- Guides a loose marker in a drawing toy, and lifts it when a finger pushes from the side.
- Datum: paper at height 0, on the pen's axis.
- Marker: nose 11 mm across from height 11 to 24, then a shoulder and a 14.5 mm barrel. While drawing it must stand on the paper by its own weight and be free to sink 2 mm.
- Tube around the sleeve: a 45° seat from 14.8 mm across at height 18 to 19.2 mm at 20.2. Above it the bore widens by 0.6° a side up to height 72.
- The tube has a slot on the right, about 10.6 mm wide, open from height 58 upward.
- Lifting finger: 3.6 mm round, its tip 12.5 mm right of the axis. Its top rises from height 57 to 65.2. The nib must rise at least 3 mm.
- Stop post above: 14.5 mm right, 4.4 mm behind the axis, tip at 68.5.
- Load: 20 N if a child leans on the raised marker.
- Yearly need: 40,000.

The sleeve slides in its tube without grease, which suits acetal. It is injection moulded round one long core.

A 45° shoulder centres it in the tube's seat while drawing. Above that the outside widens with the tube, so the gap stays near 0.2 mm over the whole length.

The foot guides the marker's nose with 0.08 mm to spare on each side. The inner seat lies at height 22, 2 mm under the marker's shoulder, and touches it only to lift.

A lug 10 mm wide and 2 mm thick goes out through the tube's slot, with its underside at height 59. The finger therefore raises the sleeve 6.2 mm and the nib 4.2 mm. The lug also stops the sleeve from turning, and meets the post after 7.5 mm.

At 20 N on its tip the lug sees 20 × 6.8 / 6.7 = 20 MPa, well within acetal's strength.

The model, in FreeCAD:

```python
"""Pen sleeve. The marker is dropped in and stands on the paper by its own weight; the seat meets its shoulder only to lift it."""

import math
import FreeCAD as App
import Part
from FreeCAD import Vector

DRAFT = 0.6
MARKER_D = 14.5
MARKER_SEAT_D = 11
MARKER_SHOULDER = 24
SLEEVE_D = 18.8
SLEEVE_NECK_D = 14.2
SLEEVE_FOOT = 11
SLEEVE_STEP = 20
SEAT_Z = SLEEVE_STEP - (SLEEVE_D - SLEEVE_NECK_D) / 2
LUG_Z = 59
LUG_T = 2
LUG_REACH = 16.6
LUG_HALF = 5
PEN_DROP = 2


def lean(length, angle=DRAFT):
    return length * math.tan(math.radians(angle))


def sleeve_bore():
    """Radius and height, from the foot up: the guide of the marker's nose, the seat for its shoulder and the long bore."""
    nose, bore, seat, top = MARKER_SEAT_D / 2 + 0.08, MARKER_D / 2 + 0.1, MARKER_SHOULDER - PEN_DROP, LUG_Z + LUG_T
    rise = lean(top - seat)
    return [(nose, SLEEVE_FOOT), (nose + lean(seat - SLEEVE_FOOT), seat - 0.6), (nose + 0.6, seat), (bore, seat), (bore + rise, top - 1), (bore + rise + 1, top)]


def turned(*profile):
    points = [Vector(x, 0, z) for x, z in profile]
    face = Part.Face(Part.makePolygon(points + points[:1]))
    return face.revolve(Vector(0, 0, 0), Vector(0, 0, 1), 360)


neck, r, top = SLEEVE_NECK_D / 2, SLEEVE_D / 2, LUG_Z + LUG_T
lug = Part.makeBox(LUG_REACH - r + 2, 2 * LUG_HALF, LUG_T, Vector(-LUG_REACH, -LUG_HALF, LUG_Z))
lug = lug.makeFillet(1, [e for e in lug.Edges if e.BoundBox.ZLength > LUG_T / 2 and abs(e.CenterOfMass.x + LUG_REACH) < 0.01 and abs(e.CenterOfMass.y) > LUG_HALF - 0.01 and e.BoundBox.YLength < 0.01])

sleeve = turned((0, SLEEVE_FOOT), (neck - 0.6, SLEEVE_FOOT), (neck - 0.1, SLEEVE_FOOT + 0.5), (neck, SEAT_Z), (r, SLEEVE_STEP), (r + lean(top - SLEEVE_STEP), top), (0, top))
sleeve = sleeve.fuse(lug).removeSplitter()
sleeve = sleeve.cut(turned((0, SLEEVE_FOOT), *sleeve_bore(), (0, top)))

result = sleeve
Part.show(result)
```
